If someone opens a sealed electricity meter, the inspector should see it. The case can't be opened without undoing a screw at the bottom of a hole, 6.6 mm square, in its flat plastic back. This part goes over that hole as the last step of assembly, by hand, 200,000 times a year. The flat around the hole ends 4.34 mm above the hole's centre, where the edge begins to round off; to the sides and below there is ample room. The back faces a mounting rail in a dry box at -25 to +55 °C.

The screw must be out of reach unless the seal is lifted or pierced, and the opening must show afterwards. Plain polyester film covers the screw, but it can be peeled off whole and stuck back, or swapped for a new piece, and the inspector sees nothing. So I use a self-adhesive polyester void film, cut on a steel-rule die, which leaves a pattern on the case when it's lifted. The pattern has to be fine enough to show in the 4.7 mm of glue at each side. The film is printed with the meter's serial number, so that a blank piece or another meter's label gives itself away. Each label then belongs to one meter, so it's printed where it's laid, from the number read off that meter. At 0.1 mm thick it adds next to nothing behind the case.

The rounded edge limits the height: centred on the hole, 8.6 mm keeps all of the film on the flat, but with only 0.04 mm to spare, which no hand can hold. So it's laid 0.3 mm low, in a gauge that stops on the top of the case and holds it within 0.3 mm. That leaves a strip of glue 0.4 to 1 mm high above the hole, and 1 to 1.6 mm below. That is narrow, so the width makes up for it. At 16 mm there are 4.7 mm of glue at each side, and about 94 mm² in all. Corners are rounded to 0.5 mm so that they don't catch and lift by themselves. A patient peel with heat is the weak spot, and the adhesive has to be tried on the moulded surface.

CAD program (FreeCAD, mm):

```python
"""Tamper label, of void film printed with the meter's serial number."""

import FreeCAD as App
import Part
from FreeCAD import Vector

CORNER_R = 0.5
SEAL_W, SEAL_H, SEAL_T = 16, 8.6, 0.1

label = Part.makeBox(SEAL_W, SEAL_H, SEAL_T, Vector(-SEAL_W / 2, -SEAL_H / 2, 0))
corners = [e for e in label.Edges if abs(e.BoundBox.ZLength - SEAL_T) < 0.01]
label = label.makeFillet(CORNER_R, corners)

result = label
Part.show(result)
```
